The track that holds and guides a nailer's strip, 30,000 a year.

x runs rearward from the driver's axis and y sideways from the nails' mid-plane. Heights h are vertical, from a line rising 30 degrees rearward.
- Nails stand upright: to 82.6 mm long, shanks to 3.33 mm, heads 7 mm. 41 must fit, and the user must see them.
- Front: a fixed nose at x = 12, with a hood 18.6 mm wide inside over the top. Beside the hood, an arm reaches out to y -22 and back to x = 20, its underside at h 97.8.
- Support: a leg at y = 9; M6 screws at x = 158 and 190, h = 78.5.
- Rear: a cap, held by M4 screws at (230.5, h 11) and (213.5, h 78.5).
- A sprung follower slides along the side at negative y. Its foot spans y -14 to -16.7, down to h 46.8; its upper lip spans y -21 to -23.2, up to h 94.7. It can push upward with 250 N at the front.
- Steel heads must not wear the track. Rain and dust.

The section is the same from end to end, so an extrusion gives track, head room and follower rails in one piece. I use 6063-T6 aluminium with walls mostly 2 mm thick, mitred to stand upright on the slope and anodised.

It runs from x = 12 to 240.5, or 264 mm along the slope; 41 nails take 41 x 3.33 / cos 30° = 158 mm. The shank slot is 4 mm wide under the heads and 4.6 mm below. Beside it, two 2.2 mm grooves with narrower mouths hold 2 mm steel wires. The heads slide on the wires, so the aluminium does not wear there.

On the follower's side, a groove 3.3 mm wide takes its foot. A flange with a turned-down edge hooks over its lip and takes the upward push. At the front it is too weak for this as drawn: 250 N at 13 mm from its root puts about 200 MPa into some 20 mm of the 2.2 mm thick flange, and the alloy yields at about 170 MPa. The nose's arm can't be counted on to help, as it lies 0.3 mm above and the flange gives only about 0.15 mm under this push. The alloy must change to 6082-T6, which yields at about 250 MPa; the section can stay.

The follower's side is open between h 58.5 and 88.7, which shows every nail behind the nose; two long windows below show the longer ones. Four cross holes take the screws, 6.6 mm for M6 and 4.3 mm for M4. The front lower corner is milled away.

CAD program (CadQuery, mm):

```python
"""Magazine."""

from math import cos, radians, sin, tan
import cadquery as cq

CLEAR = {4: 4.3, 5: 5.5, 6: 6.6}
MAG_X0 = 12
SLOPE, MAG_X1, MAG_CUT = 30, 240.5, 46.5
RISE = tan(radians(SLOPE))
ALONG = (cos(radians(SLOPE)), 0, sin(radians(SLOPE)))
MAG_TOP, MAG_BOTTOM, MAG_FLOOR, MAG_BACK, TRACK_Y = 106, 5, 11, 9, 2.3
ROD_GROOVE = 2.2
ROD_Y = 3.6
ROD_H = 96.5
HEAD_Y = 4
WINDOWS = [(43, 127), (127, 205)]  # from x, to x


def m(x, h):
    """The side-view point at x on the magazine line h."""
    return (x, h + x * RISE)


MAG_SCREWS, END_SCREWS = [m(158, 78.5), m(190, 78.5)], [m(230.5, MAG_FLOOR), m(213.5, 78.5)]


def rail(points, x0, x1):
    """A section (y, h), run along the magazine from x0 to x1."""
    section = cq.Wire.makePolygon([cq.Vector(x0, y, h + x0 * RISE) for y, h in points], close=True)
    return cq.Workplane(obj=cq.Solid.extrudeLinear(section, [], cq.Vector(x1 - x0, 0, (x1 - x0) * RISE)))


def side_view():
    """The side-view plane (x, z) at y = 10, facing -y."""
    return cq.Workplane("XZ", origin=(0, 10, 0))


def mirrored(half):
    """A section from its half at one side of the middle."""
    return half + [(-a, b) for a, b in reversed(half) if a]


MAG_SECTION = [(-4.5, MAG_BOTTOM), (4.5, MAG_BOTTOM), (7, 19), (7, 46.5), (4.3, 48), (4.3, 66), (MAG_BACK, 66), (MAG_BACK, 104), (7, MAG_TOP), (-7, MAG_TOP), (-9, 104),
               (-9, 97.5), (-24, 97.5), (-25.5, 96), (-25.5, 88.7), (-23.5, 88.7), (-23.5, 95), (-7, 95), (-7, 88.7),
               *mirrored([(-2, 88.7), (-2, ROD_H + 0.2), (-HEAD_Y, ROD_H + 0.2), (-HEAD_Y, 99.5), (-6.8, 100.5), (-6.8, 103.5)]), (7, 88.7), (7, 68.5),
               (TRACK_Y, 68.5), (TRACK_Y, 46), (5, 44.5), (5, 19), (3.5, MAG_FLOOR), (-3.5, MAG_FLOOR), (-5, 19), (-5, 44.5), (-TRACK_Y, 46), (-TRACK_Y, 58.5), (-4.3, 58.5),
               (-4.3, 48), (-7, 46.5), (-11.7, 46.5), (-11.7, 52), (-13.7, 52), (-13.7, 46.5), (-17, 46.5), (-17, 55.5), (-19, 55.5), (-19, 44), (-7, 44), (-7, 19)]
MAG_HOLES = [(MAG_SCREWS, CLEAR[6]), (END_SCREWS, CLEAR[4])]
MAG_WINDOWS = [[m(x0, 42.5), m(x0 + 19, 19.5), m(x1, 19.5), m(x1 - 19, 42.5)] for x0, x1 in WINDOWS]


def magazine_profile():
    grooves = (
        cq.Workplane(cq.Plane(origin=(0, 0, ROD_H), xDir=(0, 1, 0), normal=ALONG))
        .pushPoints([(-ROD_Y, 0), (ROD_Y, 0)])
        .circle(ROD_GROOVE / 2)
        .extrude(300)
    )
    return rail(MAG_SECTION, MAG_X0, MAG_X1).cut(grooves)


magazine = magazine_profile()
for points in MAG_WINDOWS:
    window = (
        side_view().polyline(points).close().extrude(20)
        .edges("<Z or >Z").fillet(22)
        .edges("<X or >X").fillet(3.5)
    )
    magazine = magazine.cut(window)
magazine = magazine.cut(side_view().rect(90, MAG_CUT, centered=False).extrude(20))
for points, d in MAG_HOLES:
    magazine = magazine.cut(side_view().pushPoints(points).circle(d / 2).extrude(20))

result = magazine
```
